When a limit switch fails to halt a slide, its aluminium carriage runs into this stop at 15 mm/s, with 16.7 kg moving and the drive still pushing 155 N. The stop sits in a 3 mm hole, 5.8 mm deep at least, in an upright aluminium face, which is the datum. The switch beside it trips when the carriage is 3.8 mm from that face, and is damaged if the carriage comes nearer than 2.4 mm. The switch's pocket begins 3.25 mm from the hole's axis. The stop must not mark the carriage or work loose, in air from -18 to 82 °C. Four go into each product, 1,600 a year.

The sliding mass brings little to the blow, 0.5 × 16.7 × 0.015² = 0.002 J. The motor's rotor, the coupling and the lead screw bring more: at 1 mm a turn they spin at 94 rad/s, and with about 0.000009 kg m² they hold 0.5 × 0.000009 × 94² = 0.04 J. Acetal is softer than the carriage and won't mark it, yet takes the load: the flat of the head is 4.4 mm across, and the steady push puts 155 / 15.2 = 10 MPa on it. The blow comes on top. At 82 °C acetal yields at about 35 MPa, so the flat holds 35 × 15.2 = 530 N, 375 N more than the push. Even if friction in the screw's thread took none of the 0.042 J, the head would crush by 0.042 / 375 = 0.11 mm at most, and spring by less than 0.1 mm besides. A hot blow may dent the head, but the carriage still stops short of harming the switch.

The head is 3 mm high. That lets the switch trip 0.8 mm earlier and stops the carriage 0.6 mm before the switch is harmed. At 6 mm across, it stays 0.25 mm clear of the pocket. Its rim is rounded to 0.8 mm.

The shank is 3.06 mm for a press fit and 5.2 mm long, so it doesn't bottom before the head seats. A press in plastic relaxes with time, so the tip has a barb: a 1 mm ramp from 2.7 mm up to full size, with a 0.7 mm groove behind it that leaves a sharp edge against pulling out. All of it is round, and is turned from rod in one go.

The model, in FreeCAD:

```python
"""Hard stop."""

import FreeCAD as App
import Part
from FreeCAD import Vector

STOP_D, STOP_H, STOP_R = 6, 3, 0.8
STOP_SHANK = 3.06
STOP_SHANK_L = 5.2
BARB_ROOT, BARB_RAMP, BARB_GAP = 2.7, 1, 0.7  # the barb at its tip

head = Part.makeCylinder(STOP_D / 2, STOP_H)
top_edges = [e for e in head.Edges if abs(e.BoundBox.ZMin - STOP_H) < 1e-3]
head = head.makeFillet(STOP_R, top_edges)

barb_top = -STOP_SHANK_L + BARB_RAMP
shank_start = barb_top + BARB_GAP
barb = Part.makeCone(BARB_ROOT / 2, STOP_SHANK / 2, BARB_RAMP, Vector(0, 0, -STOP_SHANK_L))
neck = Part.makeCylinder(BARB_ROOT / 2, BARB_GAP, Vector(0, 0, barb_top))
shank = Part.makeCylinder(STOP_SHANK / 2, -shank_start, Vector(0, 0, shank_start))

result = head.multiFuse([shank, neck, barb]).removeSplitter()
Part.show(result)
```
